A robot's floor track rests on two parallel steel beams, 150 mm square. This part ties them together at every metre.

- The beams' inner faces are 690 mm apart. The datum is the beams' mid-height.
- The rails sit 40 mm outside the beams' middles, so a hard stop of the robot rolls a beam with up to 2.6 kNm at one tie.
- A steel pad, 150 mm along the tie and 70 mm across it, sits on top at mid-length. It carries a post with 0.5 kN of sheet cover.
- A drive unit passes 68 mm above the datum; floor plates lie 75 mm below it.
- The finished frame is stress-relieved at 580 °C and painted as one piece. Coolant may reach it.
- 720 a year.

The tie has to resist bending and offer a flat top for the pad. Square tube does both, and needs only a saw cut at each end. I take S355, 100 × 100 × 6 mm, cut to 690 mm so that it fits between the beams.

The outer corners have a 12 mm radius, which leaves a flat of 100 − 24 = 76 mm for the 70 mm pad. An 80 mm tube with the same corners would leave 56. In height it takes 50 mm either side of the datum, clear of the drive and the floor plates.

The section modulus is about 62,000 mm³, so 2.6 kNm gives 42 MPa, which leaves room for the welds.

Welding closes both ends. An 8 mm hole in the underside, 100 mm from one end, lets hot air out in the furnace and water out afterwards.

The model, in FreeCAD:

```python
"""Cross member."""

import FreeCAD as App
import Part
from FreeCAD import Vector

BEAM = 150
BEAM_X = 420
CROSS_TUBE = 100

wall = 6
length = 2 * BEAM_X - BEAM


def slab(side, r):
    """A square bar along y with rounded long edges."""
    bar = Part.makeBox(side, length, side, Vector(-side / 2, 0, -side / 2))
    return bar.makeFillet(r, [e for e in bar.Edges if abs(e.Length - length) < 1e-6])


tube = slab(CROSS_TUBE, 2 * wall).cut(slab(CROSS_TUBE - 2 * wall, wall))
d, depth = 8, 7
hole = Part.makeCylinder(d / 2, depth, Vector(0, 100, -CROSS_TUBE / 2))

result = tube.cut(hole)
Part.show(result)
```
